- Closes a window in the steel side wall of a sample housing, from inside, so that staff can watch a robot arm.
- Datum: the window's lower rear corner, its edges drawn sharp; distances run forward, then up.
- The window is 304 mm long below, 367 mm high at the rear and 74 mm long above; its front edge slopes. Corner radii: 16 mm below, 25 upper rear, 40 upper front.
- M4 studs at (143, 282), (270, 78), (−13, 305), (−13, 65), (78, −13), (218, −13).
- Flat strips, 22 mm wide and 3 mm thick, clamp it under 3.2 mm nuts. The studs stand 10.5 mm out of the wall.
- A frame post begins 37 mm behind the window's rear edge.
- Between 0 and 40 °C; fitted at about 20 °C.
- 200 a year; both sides of the housing use it.

Transparent, flat and easily cut, 4 mm cast acrylic suits a pane with this outline. With strip and nut it takes 10.2 mm of the stud's 10.5. Laser cutting makes outline and holes in one pass, and since the pane is flat, it turns over for the other side.

The body laps the window by 8 mm all round. That doesn't reach the studs, which stand 13 mm outside the edge, so three tabs, 22 mm wide like the strips, carry the holes. Two are 320 mm long and one 220. The rear tab ends 13 mm before the post.

Acrylic grows more than steel: over the 393 mm between the farthest studs, 20 K makes 393 × 58 × 10⁻⁶ × 20 = 0.5 mm. The holes are 6 mm, with 1 mm of play round each stud, so the pane isn't strained.

The model, in OpenSCAD:

```openscad
// Cheek pane. The window's lower rear corner, the datum, lies at y = 198, z = 985; forward is -y and up is +z.

$fn = 96;

TOP_Z = 1393;
SLOPE = 58;
SLOPE_Y = 102;
PANE = 4;
LAP = 8;
STRIP_W = 22;
STRIP_MID = 320;
STRIP_SHORT = 220;
EDGE = 13;                                          // from a window's edge to the studs of its strip

CHEEK_REAR = 198;
CHEEK_LOW = 985;
CHEEK_HIGH = 1352;
CHEEK_MARGIN = 40;

eps = 0.01;

function unit(v) = v / norm(v);

// The arc that rounds corner p, between the corners before and after it, counterclockwise.
function corner_arc(before, p, after, r, steps = 32) =
    let (
        a = unit(before - p),
        b = unit(after - p),
        half = acos(a * b) / 2,
        centre = p + unit(a + b) * r / sin(half),
        start = atan2(-a[1], -a[0]) - 90,
        sweep = 180 - 2 * half
    )
    [for (i = [0:steps])
        let (t = start + sweep * i / steps)
        centre + r * [cos(t), sin(t)]];

// A convex polygon through [x, y, corner radius], counterclockwise.
module outline(corners) {
    n = len(corners);
    points = [for (c = corners) [c[0], c[1]]];
    polygon([for (k = [0:n - 1])
        each corner_arc(points[(k + n - 1) % n], points[k], points[(k + 1) % n], corners[k][2])]);
}

module panel(length, width, r) {
    offset(r = r)
        square([length - 2 * r, width - 2 * r], center = true);
}

// The sketch's x and y are y and z.
module along_x(x0, x1) {
    translate([x0, 0, 0])
        rotate([90, 0, 90])
            linear_extrude(height = x1 - x0)
                children();
}

// Where the housing's sloping face, moved forward by off, passes this height.
function slope_y(z, off = 0) = SLOPE_Y - (TOP_Z - z) / tan(SLOPE) - off / sin(SLOPE);

module cheek_window(grow = 0) {
    low = CHEEK_LOW - grow;
    high = CHEEK_HIGH + grow;
    rear = CHEEK_REAR + grow;
    off = grow - CHEEK_MARGIN;
    outline([
        [slope_y(low, off), low, 16 + grow],
        [rear, low, 16 + grow],
        [rear, high, 25 + grow],
        [slope_y(high, off), high, 40 + grow]
    ]);
}

// Each tab: length, [y, z] of its middle, angle of its length from +y
CHEEK_TABS = [
    [STRIP_MID, [slope_y(1165, EDGE - CHEEK_MARGIN), 1165], SLOPE],
    [STRIP_MID, [CHEEK_REAR + EDGE, 1170], 90],
    [STRIP_SHORT, [50, CHEEK_LOW - EDGE], 0]
];

function strip_studs(length) = [-length / 2 + 40, length / 2 - 40];

module tabs() {
    for (tab = CHEEK_TABS)
        translate(tab[1])
            rotate(tab[2])
                panel(tab[0], STRIP_W, 2);
}

module stud_holes() {
    for (tab = CHEEK_TABS)
        translate(tab[1])
            rotate(tab[2])
                for (x = strip_studs(tab[0]))
                    translate([x, 0])
                        circle(r = 3);
}

module pane() {
    difference() {
        along_x(-PANE, 0)
            union() {
                cheek_window(LAP);
                tabs();
            }
        along_x(-PANE - eps, eps)
            stud_holes();
    }
}

pane();
```
